The motor drives a planetary gearbox through a small sun pinion. Datum: the pinion's free tip.

The gearbox fixes the teeth: module 0.6, 12 teeth, 20° pressure angle, profile shift +0.3, 18 mm long. The planets surround the pinion, so their forces balance and only torque remains: 1.5 Nm continuous and 6 Nm peak, in both directions.

Behind the teeth lies a loose thrust washer, 0.8 mm thick with a 7.7 mm bore, which the pinion must keep in place. Next comes the hub that drives the pinion, made of tempered steel, with a bore of 7.5 mm, 18.5 mm deep, starting 18.8 mm from the tip. The pinion stays in the hub for life. It runs in gear oil. We build 5,000 a year.

A key or a cross pin would take too much out of a core only 6 mm thick, so the pinion is held by a press fit. I turn the rear 17 mm of a 35 mm blank to 7.64 mm, hob the teeth from end to end, case harden them, and only then grind the rear tips to 7.54 mm. That takes 0.05 mm off their case and leaves 0.15 mm. There the hard teeth grip the softer 7.5 mm bore like a knurl, with 0.04 mm of interference. Even 50 MPa of mean pressure on 14.8 mm of seat holds 0.12 x 50 x π x 7.5 x 14.8 x 3.75 = 7.8 Nm. The real grip is to be tested.

The full teeth are 8.76 mm across, so their rear ends trap the washer.

The weakest section is the 6.06 mm root circle, where 6 Nm gives 137 MPa of torsion. 16MnCr5 is case hardened to 60 HRC for the flanks and keeps a tough core. The 0.2 mm case is thin, so these small teeth do not harden through. The shank's end is tapered over 1 mm to start the press.

CAD program (FreeCAD, mm):

```python
"""Pinion."""

import FreeCAD as App
import Part
from FreeCAD import Vector
from math import acos, asin, cos, degrees, radians, sin, sqrt, tan

PINION_L = 18
MODULE = 0.6
TEETH = 12
SHIFT = 0.3
PINION_D = MODULE * (TEETH + 2 + 2 * SHIFT)
SHANK_D, SHANK_L, SHANK_PRESS = 7.5, 17, 0.04  # the teeth run on through the shank, and grip the hub like a knurl


def polar(r, angle):
    return Vector(r * cos(radians(angle)), r * sin(radians(angle)), 0)


def lean(length, angle):
    return length * tan(radians(angle))


def half_section(outline):
    """Half the section of a round piece."""
    points = [Vector(d / 2, 0, z) for d, z in outline]
    return Part.Face(Part.makePolygon(points + points[:1]))


def pinion_shape():
    """Involute teeth of 20 degrees."""
    pitch = MODULE * TEETH / 2
    base, tip, root = pitch * cos(radians(20)), PINION_D / 2, pitch - MODULE * (1.25 - SHIFT)
    involute = lambda r: degrees(tan(acos(base / r)) - acos(base / r))
    half = lambda r: 90 / TEETH + degrees(lean(2 * SHIFT, 20) / TEETH) + involute(pitch) - involute(r)
    radii = (base, (base + tip) / 2, tip)

    # root fillets, tangent to the root circle and to the radial flanks
    fillet = 0.38 * MODULE
    foot = half(base) + degrees(asin(fillet / (root + fillet)))
    flank = sqrt((root + fillet) ** 2 - fillet ** 2)

    def tooth_side(side):
        """One side of a tooth, from the root to the tip."""
        start, end = polar(root, side * foot), polar(flank, side * half(base))
        center = polar(root + fillet, side * foot)
        to_middle = (start - center) + (end - center)
        middle = center + to_middle * (fillet / to_middle.Length)
        return [Part.Arc(start, middle, end).toShape(),
                Part.LineSegment(end, polar(base, side * half(base))).toShape(),
                Part.Arc(*[polar(r, side * half(r)) for r in radii]).toShape()]

    tooth = tooth_side(-1)
    tooth.append(Part.LineSegment(polar(tip, -half(tip)), polar(tip, half(tip))).toShape())
    tooth.extend(reversed(tooth_side(1)))
    tooth.append(Part.Arc(polar(root, foot), polar(root, 180 / TEETH), polar(root, 360 / TEETH - foot)).toShape())

    edges = [e.rotated(Vector(0, 0, 0), Vector(0, 0, 1), i * 360 / TEETH) for i in range(TEETH) for e in tooth]
    return Part.Face(Part.Wire(edges))


SHANK_FIT = SHANK_D + SHANK_PRESS
# the blank stands 0.5 clear of the tooth tips above its end chamfer
PINION_BLANK = [(PINION_D - 0.8, 0), (PINION_D + 1, 0.9), (PINION_D + 1, PINION_L), (SHANK_FIT, PINION_L),
                (SHANK_FIT, PINION_L + SHANK_L - 1), (SHANK_FIT - 0.6, PINION_L + SHANK_L)]

teeth = pinion_shape().extrude(Vector(0, 0, PINION_L + SHANK_L))
blank = half_section([(0, 0), *PINION_BLANK, (0, PINION_L + SHANK_L)]).revolve(Vector(0, 0, 0), Vector(0, 0, 1), 360)
# the seam of the blank lies in a gap between two teeth
blank.rotate(Vector(0, 0, 0), Vector(0, 0, 1), 180 / TEETH)

result = teeth.common(blank)
Part.show(result)
```
